A robot arm's shoulder shell swings between two yoke arms. This is the rear one, which also carries the joint's drive. Datum: the joint's fore-and-aft axis at the rear face of the shell's gear (70.5 over the tips). Sizes run rearward, outboard and up.

- Joint bearing 28 x 8, at 3 to 11 rearward
- Pinion bearing 32 x 7, at 3 to 10 rearward, 40.9 outboard, 23.6 up; 630 N
- Yoke plate: its pad faces rearward at 3, from 206 to 236 outboard and 12 below to 39 up. Two 6 mm dowels, 5 proud, at 221 outboard, 4.5 and 33 up; four M6 threads at 213 and 229, 5 below and 22 up
- A gear case seats on the front face, round both axes. Two 4 mm dowels, 5 proud: 53.8 outboard, 42.1 up and 63.3 outboard, 25.6 up. Four M4 cap screws from the rear, heads sunk: 58.2 outboard, 9.2 up; 37 outboard, 45.8 up; 45 outboard, 9.6 below; 10.9 inboard, 40.6 up
- The motor's torque arm bolts to the rear face, centred 112 outboard and 37 up, with two M4 screws: 110.1 outboard, 45.2 up and 113.1 outboard, 29.5 up
- The joint's angle sensor board, on the rear face over the axis: two M2 screws, 10.7 inboard, 15.4 below and 18.7 inboard, 1.6 below
- A cable splitter, on the rear face: two M3 screws, 151.5 and 188.5 outboard, 37 up

At the joint expect 43 N m about the axis together with 300 N up or down. Two a year.

The load is bending over 206 mm: 43 + 300 x 0.206 = 105 N m at the pad's edge. A flat bar on edge suits it. At 10 x 30 mm the section modulus is 1,500 mm³, so 70 MPa, a quarter of the yield of 6061-T6. The rest of the margin buys stiffness.

The 10 mm comes from the joint's bearing: 8 for its seat and a 2 mm lip. I mill arm, lug and case plate from one piece of plate and bore both bearing seats in one set-up, because their distance is the gear centre. Separate pieces would add a joint to that distance.

Round the joint the plate widens to a radius of 39.25, which backs the whole gear and gives the case a rim to seat on. The arm runs 22 to 52 up, so the torque arm's foot lands on its middle. At the pad it reaches down to 12 below the axis, to take four screws and both dowels.

The model, in CadQuery:

```python
"""Rear arm. Arm, lug and the plate of the abduction drive's case in one.

Abduction is the swing about the joint's axis. The origin lies on that axis, 84 ahead of the brief's datum; +x is forward, +y inboard, +z up.
"""

import math
import cadquery as cq


def polar(radius, angle):
    return radius * math.cos(math.radians(angle)), radius * math.sin(math.radians(angle))


CLEARANCE = {4: 4.5, 6: 6.6}
COUNTERBORE = {4: 7.5}
LEAD_IN = 0.4
LOOSE = 0.03  # the hole that slips over a dowel is reamed this much over
B6001_SEAT, B6001_WIDTH = 28 - 0.02, 8  # the housing's bore, N7
B6804_SEAT, B6804_WIDTH = 32 - 0.02, 7
SHOULDER_MESH = 1.5 * (45 + 18) / 2
WHEEL_TIP = 1.5 * 45 / 2 + 1.5
WHEEL_FACE = 15
CASE_T = 10
CASE_GAP = 1
CASE_WALL = 3
CASE_CIRCLE = 22.5
WHEEL_LEVEL = 13
HEAD_SUNK = 0.2
CASE_SCREWS = [polar(CASE_CIRCLE, a) for a in (-70, 70)]
CASE_DOWELS = [polar(CASE_CIRCLE, a) for a in (-25, 25)]
SHROUD_SCREWS = [(x - SHOULDER_MESH, y) for x, y in (polar(42, -75), polar(46, 42))]
BOARD_HOLES = [(-SHOULDER_MESH - 17, y) for y in (-8, 8)]
SHOULDER_FOOT = [(72, y) for y in (-8, 8)]

POST_IN = -238
CROSS_OUT = POST_IN + 2
CROSS_LOW = -12
CROSS_TOP = 39
CROSS_FOOT = CROSS_OUT + 30
SHELL_FLAT = 69
REAR_OUT = -SHELL_FLAT - WHEEL_FACE - WHEEL_LEVEL
REAR_IN = REAR_OUT + CASE_T
ARM_LOW, ARM_TOP = 22, 52
ARM_HOLES = (CROSS_OUT + 7, CROSS_FOOT - 7)
REAR_SCREWS = [(y, z) for y in ARM_HOLES for z in (-5, 22)]
REAR_DOWELS = [(sum(ARM_HOLES) / 2, z) for z in (4.5, 33)]
ARM_MID = (ARM_LOW + ARM_TOP) / 2
ABDUCTION_BEARING = 150  # of the pinion about the axis, from +y
YOKE_SPLITTER = [(-170 + y, ARM_MID) for y in (-18.5, 18.5)]

# Sketch planes (y, z) on the arm's two faces; both look toward +x
outside = cq.Workplane("YZ", origin=(REAR_OUT, 0, 0))
inside = cq.Workplane("YZ", origin=(REAR_IN, 0, 0))

# The same about the pinion, x away from the joint's axis
drive_out, drive_in = (
    cq.Workplane(cq.Plane(
        origin=(x, *polar(SHOULDER_MESH, ABDUCTION_BEARING)),
        xDir=(0, *polar(1, ABDUCTION_BEARING)),
        normal=(1, 0, 0),
    ))
    for x in (REAR_OUT, REAR_IN)
)

# Corners (y, z), or (y, z, radius) where rounded
rim = WHEEL_TIP + CASE_GAP + CASE_WALL
corners = [
    (CROSS_OUT + ARM_TOP - CROSS_TOP, ARM_TOP),
    (CROSS_OUT, CROSS_TOP),
    (CROSS_OUT, CROSS_LOW),
    (CROSS_FOOT, CROSS_LOW, 1),
    (CROSS_FOOT, ARM_LOW, 4.5),
    (-76, ARM_LOW, 20),
    (-54, -rim, 20),
    (rim, -rim, rim),
    (rim, ARM_TOP, 12),
]
arm = outside.polyline([corner[:2] for corner in corners]).close().extrude(CASE_T)
for y, z, *radius in corners:
    if radius:
        corner = cq.selectors.NearestToPointSelector((REAR_OUT + CASE_T / 2, y, z))
        arm = arm.edges("|X").edges(corner).fillet(radius[0])

# Bearing seats of the joint and the pinion, with their lead-ins
arm = (
    arm.copyWorkplane(inside).pushPoints([(0, 0)]).cboreHole(23, B6001_SEAT, B6001_WIDTH)
    .copyWorkplane(drive_in).pushPoints([(0, 0)]).cboreHole(32 - 4, B6804_SEAT, B6804_WIDTH)
    .faces(">X").edges("%CIRCLE").filter(lambda e: e.IsClosed()).chamfer(LEAD_IN)
)

# The case's screws, their heads hidden, and its dowels
arm = (
    arm.copyWorkplane(drive_out).pushPoints(CASE_SCREWS + SHROUD_SCREWS)
    .circle(CLEARANCE[4] / 2).cutThruAll()
    .copyWorkplane(drive_out).pushPoints(CASE_SCREWS + SHROUD_SCREWS)
    .circle(COUNTERBORE[4] / 2).cutBlind(4 + HEAD_SUNK)
    .copyWorkplane(drive_in).pushPoints(CASE_DOWELS)
    .circle((4 + LOOSE) / 2).cutBlind(-6)
)

# Threads for the motor's torque arm and the board
arm = (
    arm.copyWorkplane(drive_out.transformed(rotate=(0, 0, 19))).pushPoints(SHOULDER_FOOT)
    .circle(4 / 2).cutThruAll()
    .copyWorkplane(drive_out).pushPoints(BOARD_HOLES)
    .circle(2 / 2).cutBlind(5.6)
)

# The joint with the cross piece, and threads for the splitter
arm = (
    arm.copyWorkplane(outside).pushPoints(REAR_SCREWS)
    .circle(CLEARANCE[6] / 2).cutThruAll()
    .copyWorkplane(inside).pushPoints(REAR_DOWELS)
    .circle((6 + LOOSE) / 2).cutBlind(-6)
    .copyWorkplane(outside).pushPoints(YOKE_SPLITTER)
    .circle(3 / 2).cutBlind(8)
)

result = arm
```
